- Hand-set block that ends the straightening of a braced knee, in 15° steps.
- Datum: knee axis, and the stop's own radius from it.
- Two cheeks, each 7 mm thick and 7.8 mm apart, rim radius 35 mm. Their notches are 3 mm deep, 5.0 mm wide at the rim and 3.4 mm at the root.
- A thigh bar, 7 mm thick, strikes from one side. Its face passes 6 mm off the radius at 30 mm out and leans over by 15°.
- A steel arm, 6 x 0.8 mm, guides the block, 3 mm off the radius on the far side from the bar. Its tab stands 30 mm out. A spring, 6 mm across, fills 19.6 to 30 mm and pushes the block inward.
- Tracks in the cheeks, 1.9 mm deep, limit lift and swing. A hub fills the inner 16.5 mm.
- Load: 35 N m, about 1,045 N at the notches. Spring force when lifted: 19 N.
- 40 a year.

Load enters in the middle and leaves through both cheeks, so the block bridges them and is 21.8 mm wide.

Three dogs on each cheek share the force: 1,045 / (6 x 4.66 x 7) = 5.3 MPa mean shear. They have 0.15 mm clearance at each flank. Two lugs reach past the thigh bar, 0.4 mm clear of it, to carry the dogs on that side.

The anvil is 7.2 mm thick and overhangs by 15°, like the dogs' flanks. The bar therefore presses the stop inward as hard as the notches press it out.

The stem has a closed window, 6.4 mm wide, for spring and tab. Its inner end is the spring's seat, so no pin is needed. Ears 1.6 mm high run in the cheeks' tracks.

It is printed solid in PETG on its side. Dogs and spring seat then bend along the layers, not across them.

CAD program (FreeCAD, mm):

```python
"""Stop."""

import math
import FreeCAD as App
import Part
from FreeCAD import Vector

FIT = 0.2
PLAY = 0.3
EDGE = 0.6  # lead-in for the thigh bar, on each lug
CORNER = 1.2  # radius of corners that stand out
THIGH_T = 7
CHEEK_R, CHEEK_T, SLOT = 35, 7, 7.8
PITCH, TOOTH_W, NOTCH_DEPTH = 15, 4.2, 3
NOTCH_R = 1.6  # root radius of the teeth
TOP, END, FOOT, LEAN = 43.5, 11.4, (30, -6), PITCH
STOP_ROUND, LUG_TOP = 4, (38, 42)
LUG_GAP = 0.4  # between the thigh bar and each lug
DOGS, DOG_CLEAR, ROOF = 3, 0.15, 0.7  # dogs on each cheek, their clearance, and the room for their root radii over the teeth
FOOT_R = 19
STEM_TIP, STEM_W, STEM_ROUND, BLOCK_FROM = (17.8, -2.7), 10, 6.5, 31
STEM_AT = 3  # stem, spring and arm lie so far aside from the thigh bar, which leaves its neck whole
EAR_TO, EAR_H = 22, 1.6  # ears of the stem, which guide it on the arm and run in the cheeks' tracks
SPRING_FROM = 19.6
SPRING_L = 10.4
ARM_T = 0.8
ARM_W = 6
ARM_GAP = 0.1  # between the thigh bar and the arm
FORK = SLOT / 2 + CHEEK_T  # outer faces of the cheeks
ANVIL_T = SLOT - 2 * PLAY
SEAT_AT = SPRING_FROM + SPRING_L  # the tab of an arm
POCKET_END, POCKET_W = SEAT_AT + ARM_T + FIT, ARM_W + 2 * FIT
ARM_Z = THIGH_T / 2 + ARM_GAP  # the arm's inner face, from the middle of the thigh bar's thickness
STEM_FAR = STEM_AT + STEM_W / 2


def outline(*corners):
    """The face within these corners, each (x, y) or, if rounded, (x, y, radius)."""
    points = [Vector(c[0], c[1], 0) for c in corners]
    bends = []
    for i, corner in enumerate(corners):
        p = points[i]
        if len(corner) == 2:
            bends.append((p, p, p))
            continue
        radius = corner[2]
        back = (points[i - 1] - p).normalize()
        ahead = (points[(i + 1) % len(points)] - p).normalize()
        half = back.getAngle(ahead) / 2
        reach = radius / math.tan(half)
        middle = (back + ahead).normalize() * (radius / math.sin(half) - radius)
        bends.append((p + back * reach, p + middle, p + ahead * reach))
    edges = []
    for i, (start, middle, end) in enumerate(bends):
        edges.append(Part.LineSegment(bends[i - 1][2], start).toShape())
        if len(corners[i]) == 3:
            edges.append(Part.Arc(start, middle, end).toShape())
    return Part.Face(Part.Wire(edges))


def prism(face, amount):
    """Extrudes a face on the XY plane by this amount each way."""
    return face.translated(Vector(0, 0, -amount)).extrude(Vector(0, 0, 2 * amount))


def flank(u, clear=0, side=1):
    """The point of a notch's flank, u from the pivot: side 1 takes the stop's load, and -1 lies opposite."""
    return u, side * (CHEEK_R * math.radians(PITCH / 2) - TOOTH_W / 2 - (CHEEK_R - u) * math.tan(math.radians(PITCH)) - clear)


def anvil(u):
    """The point of a stop's anvil face, u from the pivot."""
    return u, FOOT[1] + (u - FOOT[0]) * math.tan(math.radians(LEAN))


def notch(clear=0):
    """A notch on the X axis, between two teeth that widen to their roots; with clearance, the dog that fills it."""
    root, mouth = CHEEK_R - NOTCH_DEPTH, CHEEK_R + 1
    return outline(
        flank(root, clear, -1) + (NOTCH_R,),
        flank(mouth, clear, -1),
        flank(mouth, clear, 1),
        flank(root, clear, 1) + (NOTCH_R,),
    )


def stop_block():
    """The outline of a stop between the cheeks: the block with its anvil, and the stem."""
    return outline(
        STEM_TIP + (STEM_ROUND,),
        FOOT + (FOOT_R - PLAY,),
        anvil(TOP) + (STOP_ROUND,),
        (TOP, END, STOP_ROUND),
        (BLOCK_FROM, max(END, STEM_FAR)),
        (EAR_TO, STEM_FAR),
        (STEM_TIP[0], STEM_FAR),
    )


def stop_dogs(plate):
    """A stop over both cheeks: what stands of this plate outside the rim, and three dogs; they reach as far as END to either side."""
    roof = CHEEK_R + ROOF
    grip = plate.cut(Part.makeCylinder(roof, 2 * FORK, Vector(0, 0, -FORK)))
    dog = prism(notch(DOG_CLEAR), FORK)
    dogs = [dog.rotated(Vector(0, 0, 0), Vector(0, 0, 1), (i - 1) * PITCH) for i in range(DOGS)]
    grip = grip.multiFuse(dogs)
    grip = grip.common(Part.makeBox(4 * CHEEK_R, 2 * END, 2 * FORK, Vector(-2 * CHEEK_R, -END, -FORK))).removeSplitter()
    rim = [
        e for e in grip.Edges
        if e.BoundBox.ZLength > FORK and abs(math.hypot(e.CenterOfMass.x, e.CenterOfMass.y) - roof) < 0.01
    ]
    return grip.makeFillet(ROOF, rim)


def stop(block, grip):
    gap, lug = THIGH_T / 2 + LUG_GAP, -END
    # the thigh bar is led in here, and strikes the anvil
    profile = [(lug, -gap - EDGE), (lug + 2 * EDGE, -gap), (0, -gap), (0, gap), (lug + 2 * EDGE, gap), (lug, gap + EDGE)]
    wire = Part.makePolygon([Vector(0, y, z) for y, z in profile + profile[:1]])
    between_lugs = Part.Face(wire).extrude(Vector(2 * CHEEK_R, 0, 0))
    between_lugs = between_lugs.cut(prism(block, FORK))

    part = grip.cut(between_lugs)  # the grip bridges both cheeks
    part = part.fuse(prism(block, ANVIL_T / 2)).removeSplitter()

    # the stem's ears
    ear_z = SLOT / 2 + EAR_H
    ears = prism(block, ear_z).common(
        Part.makeBox(2 * EAR_TO, STEM_W, 2 * ear_z, Vector(-EAR_TO, STEM_AT - STEM_W / 2, -ear_z))
    )
    part = part.fuse(ears).removeSplitter()

    # a window for the spring and the arm's tab; its inner end is the spring's seat
    part = part.cut(
        Part.makeBox(POCKET_END - SPRING_FROM, POCKET_W, ANVIL_T, Vector(SPRING_FROM, STEM_AT - POCKET_W / 2, -ANVIL_T / 2))
    )
    # the arm's way between the ears
    part = part.cut(Part.makeBox(POCKET_END, POCKET_W, CHEEK_T, Vector(0, STEM_AT - POCKET_W / 2, ARM_Z - FIT)))
    return part.removeSplitter()


block, (u, v) = stop_block(), FOOT
# over each cheek, a lug toward the thigh
lug = outline((u, -END), (LUG_TOP[0], -END, CORNER), (LUG_TOP[1], v, CORNER), (LUG_TOP[1], 0), (u, 0))
plate = prism(block, FORK).fuse(prism(lug, FORK)).removeSplitter()

result = stop(block, stop_dogs(plate))
Part.show(result)
```
